This is the upper half of a tilting camera housing under a drone's nose. The owner sets the tilt with a fingertip, from level to 80° down, and friction of about 0.01 N m holds it.

Datum: the tilt axis, camera level; x along the axis, y rearward, z up.

- Lower half: meets yours at z = 0. Its half-round pivots end at x = ±10.6.
- Lens module: a block 8.5 square from y = 0.75 to 5.75, and a barrel 7 across reaching y = -9.4. A flat cable, 0.3 x 6, leaves rearward at z = 0.
- Bay: cheeks at x = ±9.2, back at y = 12, roof at z = 13.
- Pivot seats: bore 4.7. Beyond x = ±10.7 they open into pockets, ending at ±12.35, with two stop faces: one level behind the axis, one 80° below level ahead of it.
- Rubber rings, bore 4.5, cord 1.2, sit on the pivots inside the cheeks.

Dry outdoor use; 100,000 a year.

A half housing that is open at z = 0 leaves a two-plate mould straight. ABS suits it: the loads are a fingertip and a light module, and it glues well to the lower half. Walls are 1.1 mm.

The housing is 16.6 mm wide, which leaves 0.9 mm to each cheek. The 1.2 mm ring is squeezed there by 0.3 mm and gives the friction.

The half-round pivots are 4.5 mm across and run out to 12.2 mm, 1.6 mm beyond the lower half's. Only these ends enter the pockets, and their flat sides meet the stop faces at level and at 80°. No separate stop is needed.

A cross rib at y = -0.5 to 0.5 holds the 5 mm module against the back wall, with 0.11 mm of play. The space is 5.4 mm at the seam, but at z = 4.25, where the module's block ends, the back wall has leaned in to y = 5.66 and the rib stands at 0.55, which leaves 5.11 mm. A rib 0.2 mm farther back would leave 4.91 mm there; the block would be 0.09 mm too long and keep the halves from closing. The same holds below the seam, so the lower half's designer is asked to move that rib 0.2 mm forward too, to y = -0.5 to 0.5. The module then sits 0.1 to 0.2 mm ahead of its place in the brief, and its barrel ends at y = -9.5 to -9.6. The oval bezel ends at y = -9.8, so it stands 0.2 to 0.3 mm ahead of the barrel and guards the lens. Half of a 6.6 x 0.8 mm slot lets the cable out.

The model, in FreeCAD:

```python
"""Camera top. Its half of each trunnion is longer than the lower half's, and meets the stop faces in the pockets of the pivot seats."""

import math
import FreeCAD as App
import Part
from FreeCAD import Vector

RIB_DRAFT = math.tan(math.radians(0.7))
CAMERA_W, CAMERA_H, CAMERA_L, BEZEL_Y = 16.6, 13, 14, -9.8
TRUNNION_D = 4.5
STOP_END = 12.2


def outline(x, y, z, radius):
    """A closed wire at height z: a rectangle from -x to x and -y to y with rounded corners."""
    a, b = x - radius, y - radius
    m = radius * math.sqrt(0.5)
    curves = [
        Part.LineSegment(Vector(-a, -y, z), Vector(a, -y, z)),
        Part.Arc(Vector(a, -y, z), Vector(a + m, -b - m, z), Vector(x, -b, z)),
        Part.LineSegment(Vector(x, -b, z), Vector(x, b, z)),
        Part.Arc(Vector(x, b, z), Vector(a + m, b + m, z), Vector(a, y, z)),
        Part.LineSegment(Vector(a, y, z), Vector(-a, y, z)),
        Part.Arc(Vector(-a, y, z), Vector(-a - m, b + m, z), Vector(-x, b, z)),
        Part.LineSegment(Vector(-x, b, z), Vector(-x, -b, z)),
        Part.Arc(Vector(-x, -b, z), Vector(-a - m, -b - m, z), Vector(-a, -y, z)),
    ]
    return Part.Wire([c.toShape() for c in curves])


def rib(x, y, tip, root, draft=RIB_DRAFT):
    """A drafted prism that measures -x to x and -y to y at the height tip and grows toward the height root."""
    wires = []
    for z, grow in [(tip, 0), (root, draft * abs(root - tip))]:
        a, b = x + grow, y + grow
        wires.append(Part.makePolygon([Vector(-a, -b, z), Vector(a, -b, z), Vector(a, b, z), Vector(-a, b, z), Vector(-a, -b, z)]))
    return Part.makeLoft(wires, True, True)


def rod(d, start, end):
    way = end - start
    return Part.makeCylinder(d / 2, way.Length, start, way)


def camera_body(wall=0.0):
    levels = [(-wall, wall), (4.6 - wall / 2, wall + 0.15), (5.9 - wall * 0.8, wall * 0.8 + 0.8), (CAMERA_H / 2 - wall, wall * 0.4 + 2)]
    return Part.makeLoft([outline(CAMERA_W / 2 - inset, CAMERA_L / 2 - inset, z, max(2.6 - inset, 0.2)) for z, inset in levels], True, True)


def camera_openings():
    return [
        rod(7.15, Vector(0, 1, 0), Vector(0, BEZEL_Y - 1, 0)),
        Part.makeBox(6.6, CAMERA_L / 2 - 4, 0.8, Vector(-3.3, 5, -0.4)),
    ]


trunnion_end = STOP_END

# the oval bezel
bezel_root = 1 - CAMERA_L / 2
oval = Part.Ellipse(Vector(6.3, bezel_root, 0), Vector(0, bezel_root, 4.7), Vector(0, bezel_root, 0))
bezel = Part.Face(Part.Wire([oval.toShape()])).extrude(Vector(0, BEZEL_Y - bezel_root, 0))

half = camera_body().fuse(bezel)
half = half.fuse(rod(TRUNNION_D, Vector(trunnion_end, 0, 0), Vector(-trunnion_end, 0, 0)))
half = half.cut(camera_body(1.1))
half = half.fuse(rib(7.5, 0.5, 0, 5.6))  # holds the lens module against the back wall, which leans in toward the roof
for opening in camera_openings():
    half = half.cut(opening)
half = half.cut(Part.makeBox(40, 40, 10, Vector(-20, -20, -10)))

result = half.removeSplitter()
Part.show(result)
```
